Solar cables with jackets from 4.7 to 6.4 mm enter a connector housing, and this part must keep water out and grip the jacket against pull. Distances run rearward from the housing's end face. That face has a ring groove of 11.4 mm mean diameter, 1.0 mm wide and 3 mm deep, where a second leak path must be closed whatever the cable. A collet surrounds the part: its ring has a 12.5 mm bore up to 3.5 mm, its eight jaws lie on 11.6 mm from 4.3 to 9.5 mm, and claws of 10.2 mm bore stand behind them. When the gland is tightened the jaws swing in about their thin roots, by about 1.5 mm a side at 9 mm but only about 0.5 mm at 4.3 mm. The contact, up to 5.2 mm across, is pushed through first. Service is outdoors, from frost to 115 °C, for decades; 5 million are needed a year.

Decades between frost and 115 °C under constant squeeze point to silicone, moulded at about 60 Shore A. The bore is 6.6 mm, so that the largest jacket slides through the open seal. Filling the jaws' 11.6 mm leaves a 2.5 mm wall. Where the jaws close by 1.5 mm, at 9 mm, that wall is squeezed by 22% on a 4.7 mm jacket and 56% on a 6.4 mm one. Toward their roots they close less: at 4.3 mm the larger jacket still gets 16%, but the smaller one stands 0.95 mm a side clear of the open bore. Rubber keeps its volume, so the bore closes further than the jaws do. If the seal is free to lengthen, it closes about 1.15 times as far, and reaches the smaller jacket where the jaws close by 0.95 / 1.15 = 0.83 mm, at about 6 mm. If it cannot lengthen, jaws closed to 10.6 mm leave a bore of √(10.6² - 11.6² + 6.6²) = 4.6 mm, which touches that jacket already at 4.3 mm. So the smaller jacket is sealed and gripped over the last 3.5 to 5 mm, and only lightly at the front of that length.

A ring tongue on the front face plugs the groove. It is 1.3 mm thick in a 1.0 mm gap, a 23% squeeze that does not depend on the cable, and it tapers to 0.7 mm at its tip so that it can be started by hand. The collar is 12.7 mm across, 0.1 mm a side over the collet's bore, so it holds the collet on before the nut is fitted. The mould parts on this collar, which keeps flash off the bore and the tongue.

The model, in CadQuery:

```python
"""Cable seal. Drawn free: its tongue is squeezed 23% between the walls of the housing's groove, and its collar holds the collet."""

import cadquery as cq

SEAT_R = 5.7
RING_BORE_R = 6.25
RING_L = 1.5
JAW_FROM = 4.3
SEAL_BORE_R, SEAL_R, SEAL_L, SEAL_LEAD, SEAL_SNUG = 3.3, 5.8, 9.5, 0.3, 0.1
TONGUE_W, TONGUE_TIP, TONGUE_L, TONGUE_LEAD = 1.3, 0.7, 2, 0.8


def turned(*points):
    """A solid of revolution about X through (x, radius) points."""
    return cq.Workplane("XY").polyline(points).close().revolve(360, (0, 0, 0), (1, 0, 0))


collar = RING_BORE_R + SEAL_SNUG
tongue = [(-TONGUE_L, TONGUE_TIP / 2), (TONGUE_LEAD - TONGUE_L, TONGUE_W / 2), (0, TONGUE_W / 2)]
seal = turned(
    (0, SEAL_BORE_R),
    (0, collar),
    (RING_L, collar),
    (JAW_FROM, SEAL_R),
    (SEAL_L, SEAL_R),
    (SEAL_L, SEAL_BORE_R + SEAL_LEAD),
    (SEAL_L - SEAL_LEAD, SEAL_BORE_R),
).union(
    turned(*[(x, SEAT_R + half) for x, half in tongue], *[(x, SEAT_R - half) for x, half in reversed(tongue)])
)

result = seal
```
